Cover over the electronics bay in the middle of a mobile robot. Measured from the bay's centre: x forward, y sideways.
- Rests on the bay's two cross walls, each 3 thick, with outer faces at x ±90.
- Fits between two columns with faces at y ±249.
- Held by M5 screws at x 0, y ±207, and removed for service.
- Must hide the hood screws at x ±70, y ±233.
- Two upright ribs, 168 long in x, join its underside at y ±60.
- A computer and three motor drivers below give off heat, which has to rise out.
- Keep fingers out. A hand may press with 100 N anywhere.
- A conveyor comes down to 20 above the walls' top edge.
- 40 a year, dry, indoors.

Warm air should leave straight up, so the cover is mostly slots: five, each 360 × 9 mm, at a pitch of 28. They open about 160 cm² and are too narrow for a finger.

Between them stand bars 19 mm wide. The ribs at y ±60 tie these together and cut their free length to 120 mm. A hand's 100 N in the middle of one bar gives 100 × 120 / 8 = 1,500 N mm, and in 3 mm sheet that is 51 MPa, about a quarter of the yield of 5052 aluminium.

The sheet is laser-cut to 180 × 497 mm, which leaves 0.5 mm at each column and lays its long edges on both walls. The slots end at y ±180, so the hood screws stay covered. The edges of outline and slots are brushed, since hands touch them, and it is powder coated.

CAD program (FreeCAD, mm):

```python
"""Deck."""

import FreeCAD as App
import Part
from FreeCAD import Vector

STOUT = 3.04
CLEAR = {3: 3.4, 4: 4.5, 5: 5.5, 6: 6.6, 8: 9}  # ISO 273
EDGE_BREAK = 0.3  # of the large sheets' open edges, by brushing
BOX_X = 90
VENTS, VENT_PITCH, VENT_LONG, VENT_WIDE = 5, 28, 360, 9
TIE_Y = 207
COLUMN_Y = 249
SIDES = (-1, 1)


def make_vent(x):
    r = VENT_WIDE / 2
    y = VENT_LONG / 2 - r
    wire = Part.Wire([
        Part.LineSegment(Vector(x + r, -y, 0), Vector(x + r, y, 0)).toShape(),
        Part.Arc(Vector(x + r, y, 0), Vector(x, y + r, 0), Vector(x - r, y, 0)).toShape(),
        Part.LineSegment(Vector(x - r, y, 0), Vector(x - r, -y, 0)).toShape(),
        Part.Arc(Vector(x - r, -y, 0), Vector(x, -y - r, 0), Vector(x + r, -y, 0)).toShape(),
    ])
    return Part.Face(wire).extrude(Vector(0, 0, STOUT))


def cut_edges(part):
    """The edges along a sheet's outline and windows, on both of its sides."""
    return [e for e in part.Edges if e.BoundBox.ZLength < 0.01 and not e.isClosed()]


def make_deck(brushed=True):
    width, length = 2 * BOX_X, 2 * COLUMN_Y - 1
    deck = Part.makeBox(width, length, STOUT, Vector(-width / 2, -length / 2, 0))
    deck = deck.makeFillet(1, [e for e in deck.Edges if e.BoundBox.ZLength > STOUT / 2])
    vents = [make_vent((i - (VENTS - 1) / 2) * VENT_PITCH) for i in range(VENTS)]
    holes = [Part.makeCylinder(CLEAR[5] / 2, STOUT, Vector(0, s * TIE_Y, 0)) for s in SIDES]
    deck = deck.cut(vents + holes)
    if brushed:
        deck = deck.makeChamfer(EDGE_BREAK, cut_edges(deck))
    return deck


result = make_deck()
Part.show(result)
```
